A blower on a cabinet roof needs the curved wall of its casing, which gathers 1.18 m³/s of oily air from a 356 mm wheel and leads it to a side outlet. The wall stands between two flat plates 264 mm apart and, measured from the shaft axis, must meet an outlet flange at x = -300 whose opening runs from y = -437 to -87, and end on a cutoff sheet that lies along the opening's inner side with its outer face at y = -84 and its folded edge reaching x = -242. The roof below extends 423 mm either side of the axis in x, the pressure inside reaches 2.3 kPa, the wall also carries the motor's weight down from the upper plate, and we build 120 a year.

Air joins the stream all round the wheel, so the passage has to widen steadily toward the outlet. From the cutoff round to the outlet, the gap between wheel and wall grows through 64, 129, 194 and 259 mm, one step of 65 mm each quarter turn.

A true spiral would need the rolls reset all the way along. Three arcs with inside radii of 402, 337 and 272 mm come close with three settings. I laser cut one strip of 3 mm mild steel, 264 mm high, and roll it, so the curved wall has no joint across the air.

The 270 mm next to the outlet stay straight and lead the air squarely into it, where it moves at 1.18 / (0.35 x 0.264) = 12.8 m/s. The 119 mm at the other end are straight too and end on the cutoff sheet.

Taken as a flat strip between the plates, the wall sees 0.0023 x 264² / 8 / 1.5 = 13 MPa from the pressure, so 3 mm is ample. It is painted with the welded casing.

CAD program (build123d, mm):

```python
"""Scroll band."""

from build123d import *

SCROLL_H = 270
SCROLL_T = 3
SCROLL_FRONT, SCROLL_STEP, SCROLL_R = 440, 65, 402  # a three-arc spiral that loses one step each quarter turn
SCROLL_RIGHT, SCROLL_BACK, SCROLL_LEFT = (SCROLL_FRONT - k * SCROLL_STEP for k in (1, 2, 3))
OUTLET_H = SCROLL_H - 2 * SCROLL_T
OUTLET_X, OUTLET_W = -300, 350
OUTLET_Y = -SCROLL_FRONT + SCROLL_T + OUTLET_W / 2


def outline(plane, corners):
    """A face through corners (u, v) or (u, v, radius)."""
    with BuildSketch(plane) as sketch:
        Polygon(*[c[:2] for c in corners], align=None)
        for u, v, radius in (c for c in corners if len(c) == 3):
            fillet(sketch.vertices().sort_by_distance((u, v, 0))[0], radius)
    return sketch.sketch


def folded(plane, line, t):
    """The section of a sheet that lies left of a line. Inside radii are one thickness, or a corner's third number."""
    points = [Vector(p[0], p[1]) for p in line]
    ways = [(b - a).normalized() for a, b in zip(points, points[1:])]
    near, far = [], []
    for given, p, a, b in zip(line, points, [ways[0], *ways], [*ways, ways[-1]]):
        q = p + Vector(-a.Y - b.Y, a.X + b.X) * (t / (1 + a.dot(b)))
        turn, r = a.cross(b).Z, given[2] if len(given) == 3 else t
        radii = ((), ()) if abs(turn) < 1e-9 else ((r + t,), (r,)) if turn > 0 else ((r,), (r + t,))
        near.append((p.X, p.Y, *radii[0]))
        far.append((q.X, q.Y, *radii[1]))
    return outline(plane, near + far[::-1])


def spiral(grow, radius):
    """Corners of the scroll, from the outlet round to the cutoff."""
    front, right, back, left = (size + grow for size in (SCROLL_FRONT, SCROLL_RIGHT, SCROLL_BACK, SCROLL_LEFT))
    return [(OUTLET_X, -front), (right, -front, radius), (right, back, radius - SCROLL_STEP), (-left, back, radius - 2 * SCROLL_STEP),
            (-left, OUTLET_Y + OUTLET_W / 2 + SCROLL_T + grow)]


with BuildPart() as piece:
    extrude(folded(Plane.XY, spiral(0, SCROLL_R), SCROLL_T), OUTLET_H)

result = piece.part
```
